Four of these rails tie the corner posts of a small equipment cabinet that carries a robot arm on its deck, which makes 400 a year. Each fits between two 30 mm posts standing 345 mm apart and is held at each end by a corner bracket with an M6 screw 20 mm from the post; a side panel is screwed to its outer face with M6 screws 12 mm from each end, and all these screws go into standard slot nuts with a 7.8 mm neck, a body 15.8 mm wide, which tapers from 4.8 mm below the rail's face to 10.4 mm wide at its foot, 7.5 mm below the face. Take the worst load as half of the arm's 150 N m peak moment, put on one rail at mid-span, in a dry cabinet indoors.

Slot nuts on two or more faces call for a profile, not a tube with drilled threads. I use a 30 × 30 mm extrusion in 6063-T6 with the same slot on all four sides, so the rail can't be fitted the wrong way round.

The slot's mouth is 8.2 mm for the 7.8 mm neck. Behind a 2.2 mm lip it widens to 16.5 mm, and from 5 mm down it narrows to 8.5 mm at its floor, 9 mm deep. At the nut's foot, 7.5 mm down, it is still 11.5 mm wide for the nut's 10.4 mm, so the nut slides freely.

For strength, a 75 N m couple at mid-span bends a simply supported rail with 37.5 N m. The section has about 37,000 mm⁴, so the stress is 37,500 × 15 / 37,000 = 15 MPa, far below what the alloy bears.

The bar is sawn square to 345 mm. It needs no drilling, since brackets and panel both hold in the slots. Outer corners are rounded by 2 mm, and a 6.8 mm core runs through.

The part in CadQuery (millimetres):

```python
"""Low side rail."""

import cadquery as cq

STEP_X = 30
FRONT_X = 435
BAR = 30
SLOT_W = 8.2
SLOT_LIP = 2.2
SLOT_ROOM = 16.5
SLOT_FLOOR = 6
BAR_CORE = 6.8
HALF = BAR / 2
LOW_RAIL = FRONT_X - STEP_X - 2 * BAR

half = [
    (HALF, SLOT_W / 2),
    (HALF - SLOT_LIP, SLOT_W / 2),
    (HALF - SLOT_LIP, SLOT_ROOM / 2),
    (SLOT_FLOOR + 4, SLOT_ROOM / 2),
    (SLOT_FLOOR, SLOT_ROOM / 2 - 4),
]
length = LOW_RAIL

slot = (
    cq.Workplane("XY")
    .polyline([(u, -v) for u, v in half] + half[::-1])
    .close()
    .extrude(length)
)

result = (
    cq.Workplane("XY")
    .box(BAR, BAR, length, centered=(True, True, False))
    .edges("|Z")
    .fillet(2)
    .faces(">Z")
    .workplane()
    .hole(BAR_CORE)
)
for angle in (0, 90, 180, 270):
    result = result.cut(slot.rotate((0, 0, 0), (0, 0, 1), angle))
```
